This plate sits between reducer and motor in a robot's elbow and carries the front of the motor shaft. It must hold the shaft true to the reducer, because the wave generator is screwed rigidly to it and may run out by only 0.02 mm. Take the reducer's rear face as zero, positive towards the motor.

The reducer is 80 mm across and has a recess of 68 mm, 2.4 deep; inside it is a cup of 41.6 bore. The motor sleeve's face stands at +2, with a 60.05 bore. A 25 × 37 × 7 ball bearing sits from 0 to +7 and takes at most 107 N of thrust, both ways, at 3,030 rpm. The shaft widens to 36 mm at +9, and windings begin at +7.5 outside 45.6 mm. Grease must stay on the reducer's side; the shaft is ground for a 25 × 32 × 4 lip seal there. Twelve M3 screws on a 74 circle and, midway between two of them, a 3 mm pin pass through. We build 100 a year.

Run-out decides the shape: every locating diameter should come from one piece. I turn it from 6061, with a spigot 1.4 mm long that fits the reducer's 68 mm recess with 0.01 play, a 36.99 mm seat for the bearing, and a 60.1 mm pilot pressed 2 mm into the motor sleeve.

Thrust comes both ways, so the bearing rests on a shoulder in front and a snap ring in a groove behind. The hub round it is 41 mm across, inside the windings, and ends at +8.6, short of the shaft's step.

A 38 mm nose reaches into the reducer's cup and holds the lip seal; a 1.5 mm rib parts seal from bearing. The rim between reducer and sleeve is just 2 mm thick. It has the twelve clearance holes, a reamed 3.05 hole for the pin, and two countersunk M2 holes that keep plate and sleeve together on the bench.

CAD program (FreeCAD, mm):

```python
"""Elbow bearing plate. z = 0 is the joint's output face; the brief's zero, the reducer's rear face, lies at z = 22.5. Both run towards the motor."""

import math
import FreeCAD as App
import Part
from FreeCAD import Vector

CLEAR = {2: 2.4, 2.5: 2.9, 3: 3.4, 4: 4.5, 5: 5.5, 6: 6.6, 8: 9}
SUNK_HEAD = 2.24  # head over thread diameter
SINK = 0.15  # the M2 screws' heads under the plate's face toward the reducer
PIN_D = 3
SPLINE_Z = -2  # face of the circular spline
SEAL_W, SEAL_RIB = 4, 1.5
PLATE_SPIGOT, PLATE_RIM, PLATE_PILOT, PLATE_PRESS = 1.4, 2, 2, 0.05  # bearing plate: in the flexspline, between the two, in the motor sleeve
CARTRIDGE_SCREW = (2, 5)
PIN_PLAY = 0.05
RETAINER_GROOVE = 0.75
RETAINER_DEPTH = 0.4
RETAINER_LAND = 0.85
BEARINGS = {"6805": (25, 37, 7, 28.8)}  # ISO 15 bore, outside, width; inner ring's outside

front = "6805"  # motor bearing
outer_seal = (25, 32)  # shaft and bore

d = 84  # housing
gear_screws = 12
spline_w = 6.5
race_w = 14
hat_t = 3
motor_d = 60

gear_r = d / 2 - 2
gear_pcd = d - 10
race_z = SPLINE_Z + spline_w
brim_r = gear_pcd / 2 - 3
hat_z = race_z + race_w + 1
plate_z = hat_z + hat_t
sleeve_z = plate_z + PLATE_RIM
front_z = plate_z
front_end = front_z + BEARINGS[front][2]
seal_z = front_z - SEAL_RIB - SEAL_W
stator_seat = motor_d / 2 + 0.025


def polar(r, angle):
    return r * math.cos(math.radians(angle)), r * math.sin(math.radians(angle))


def bevelled(corners):
    """A closed outline; a third number at a corner is its chamfer."""
    points = []
    for before, here, after in zip([corners[-1], *corners], corners, [*corners[1:], corners[0]]):
        if len(here) == 2:
            points.append(here)
            continue
        for other in (before, after):
            share = here[2] / math.dist(here[:2], other[:2])
            points.append((here[0] + (other[0] - here[0]) * share, here[1] + (other[1] - here[1]) * share))
    return points


def half_section(corners):
    """The face of a round piece, from its (radius, z) corners."""
    points = [Vector(r, 0, z) for r, z in bevelled(corners)]
    return Part.Face(Part.makePolygon(points + points[:1]))


def circle_of(pcd, count, z, start=0):
    return [Vector(*polar(pcd / 2, start + k * 360 / count), z) for k in range(count)]


def through_holes(spots, d, depth):
    """Like holes, up from their spots on the surface."""
    over = 1
    return [Part.makeCylinder(d / 2, depth + 2 * over, spot - Vector(0, 0, over)) for spot in spots]


def countersinks(spots, d, sink):
    """90 degree seats that narrow from diameter sink to the hole's d."""
    r, over = d / 2, 0.01
    return [Part.makeCone(sink / 2 + over, r, sink / 2 - r + over, spot - Vector(0, 0, over)) for spot in spots]


def bearing_plate_section():
    """Its spigot centres the motor on the reducer itself; with the shaft's two fits the wave generator runs within 0.02."""
    seal, nose, face, spigot = outer_seal[1] / 2, seal_z - 0.5, plate_z - PLATE_SPIGOT, brim_r - 0.005
    seat, pilot = BEARINGS[front][1] / 2 - 0.005, stator_seat + PLATE_PRESS / 2
    groove, hub = front_end + RETAINER_GROOVE, BEARINGS[front][1] / 2 + 2
    return [(seal, nose, 0.5), (seal + 3, nose, 0.5), (seal + 3, face), (spigot, face, 0.3), (spigot, plate_z), (gear_r - 0.1, plate_z, 0.3), (gear_r - 0.1, sleeve_z, 0.3),
            (pilot, sleeve_z), (pilot, sleeve_z + PLATE_PILOT, 0.3), (hub, sleeve_z + PLATE_PILOT), (hub, groove + RETAINER_LAND, 0.5), (seat, groove + RETAINER_LAND, 0.3),
            (seat, groove), (seat + RETAINER_DEPTH, groove), (seat + RETAINER_DEPTH, front_end), (seat, front_end), (seat, front_z),
            (seal - 0.8, front_z), (seal - 0.8, seal_z + SEAL_W), (seal, seal_z + SEAL_W)]


def bearing_plate_holes():
    gear_spots = circle_of(gear_pcd, gear_screws, plate_z, 180 / gear_screws)
    # One pin clocks reducer, bearing plate and motor sleeve in the housing.
    pin_spots = circle_of(gear_pcd, 1, plate_z, 180)
    cartridge_screw_spots = circle_of(gear_pcd, 2, plate_z, 90)
    screw = CARTRIDGE_SCREW[0]
    return [*through_holes(gear_spots, CLEAR[3], PLATE_RIM),
            *through_holes(pin_spots, PIN_D + PIN_PLAY, PLATE_RIM),
            *through_holes(cartridge_screw_spots, CLEAR[screw], PLATE_RIM),
            *countersinks(cartridge_screw_spots, CLEAR[screw], round(SUNK_HEAD * screw + 2 * SINK, 2))]


plate = half_section(bearing_plate_section()).revolve(Vector(0, 0, 0), Vector(0, 0, 1), 360)

result = plate.cut(bearing_plate_holes())
Part.show(result)
```
